Four of these hold the front cap on an electric cylinder's barrel. Customers also bolt the whole cylinder up by its front, with M8 screws on the very same centres, so each part must offer them a thread.

Depths are from the seat under the head, on the part's own axis.
- Cap: counterbore 15.5 across and 6.5 deep above the seat; hole 11.5 below it. Nothing may stand above the counterbore.
- Barrel, aluminium: face at 8.5, hole 11.5 across down to 21, then an M8 thread to 39.
- Customer's screw: M8, class 8.8, tightened to 25 N m, entering up to 17 mm from the top.
- Damp and spilled drinks.

That makes 2,000 a year.

The mounting screw pulls on this part with its whole preload: 25 / (0.2 x 0.008) = 15.6 kN. That decides the material and the shape.

It is a sleeve with a stud. The head is 15 across and 6 high, 0.5 mm below the cap's face. The 11 mm body is 20 long and holds an M8 thread to 17 deep. Its wall outside the thread is 1.5 mm: 45 mm², more than the M8 screw itself. The body stops 1 mm above the floor of the barrel's hole, so the head seats first.

The 16 mm stud screws into the barrel. The weakest section is its 6.3 mm relief, 31 mm², at 500 MPa. Untreated C45 would yield, so the part is quenched and tempered to class 8.8.

An 8 mm hexagon socket lies above the inner thread, wide enough for the mounting screw to pass. The part is turned, tapped, broached and zinc plated.

CAD program (build123d, mm):

```python
"""Cap screw. z = 0 is the underside of the head."""

from build123d import *

LEAD_IN = 0.5  # chamfer on bores, pilots and shaft ends
TAP_DRILL = {4: 3.3, 5: 4.2, 6: 5, 8: 6.8, 10: 8.5}
CHIP_ROOM = 4  # blind tapped holes are drilled this much deeper than their thread
TIE_SCREW = 8
SLEEVE_HEAD_D = 15
SLEEVE_HEAD_H = 6
SLEEVE_D = 11
SLEEVE_L = 20
SLEEVE_STUD_L, SLEEVE_RELIEF_D, SLEEVE_RELIEF_W, SLEEVE_TAP = 16, 6.3, 2, 17
SLEEVE_KEY, SLEEVE_SOCKET, SLEEVE_PILOT, SLEEVE_PILOT_DEPTH = 8, 4.5, 8.2, 5
DOWN = (Align.CENTER, Align.CENTER, Align.MAX)


def half_section(points):
    """The sketch of a turned shape, through points (diameter, z)."""
    with BuildSketch(Plane.XZ) as section:
        Polygon(*[(d / 2, z) for d, z in points], align=None)
    return section.sketch


def to_axis(points):
    """The sketch between a profile and the axis."""
    return half_section([(0, points[0][1]), *points, (0, points[-1][1])])


def drilled(d, depth):
    """Blind holes down from the current locations, with the drill's point."""
    Cylinder(d / 2, depth, align=DOWN, mode=Mode.SUBTRACT)
    with Locations((0, 0, -depth)):
        Cone(0, d / 2, 0.3 * d, align=DOWN, mode=Mode.SUBTRACT)


def tapped(d, depth):
    drilled(TAP_DRILL[d], depth + CHIP_ROOM)
    Cylinder(d / 2, depth, align=DOWN, mode=Mode.SUBTRACT)


def hexagon(across, z=0):
    with BuildSketch(Plane.XY.offset(z)) as sketch:
        RegularPolygon(across / 2, 6, major_radius=False)
    return sketch.sketch


def plain(d, z0, z1, edge=LEAD_IN):
    """The profile of a plain diameter, chamfered at both ends; a negative edge gives a bore."""
    return [(d - 2 * edge, z0), (d, z0 + abs(edge)), (d, z1 - abs(edge)), (d - 2 * edge, z1)]


SLEEVE_TIP, SLEEVE_NECK = -SLEEVE_L - SLEEVE_STUD_L, -SLEEVE_L - SLEEVE_RELIEF_W
SLEEVE_OUTSIDE = [(TIE_SCREW - 2, SLEEVE_TIP), (TIE_SCREW, SLEEVE_TIP + 1), (TIE_SCREW, SLEEVE_NECK), (SLEEVE_RELIEF_D, SLEEVE_NECK), (SLEEVE_RELIEF_D, -SLEEVE_L),
                  *plain(SLEEVE_D, -SLEEVE_L, 0)[:2], (SLEEVE_D, 0), (SLEEVE_HEAD_D, 0), *plain(SLEEVE_HEAD_D, 0, SLEEVE_HEAD_H)[2:]]

with BuildPart() as screw:
    revolve(to_axis(SLEEVE_OUTSIDE), Axis.Z)
    with Locations((0, 0, SLEEVE_HEAD_H)):
        tapped(TIE_SCREW, SLEEVE_TAP)
        drilled(SLEEVE_PILOT, SLEEVE_PILOT_DEPTH)
    extrude(hexagon(SLEEVE_KEY, SLEEVE_HEAD_H), -SLEEVE_SOCKET, mode=Mode.SUBTRACT)

result = screw.part
```
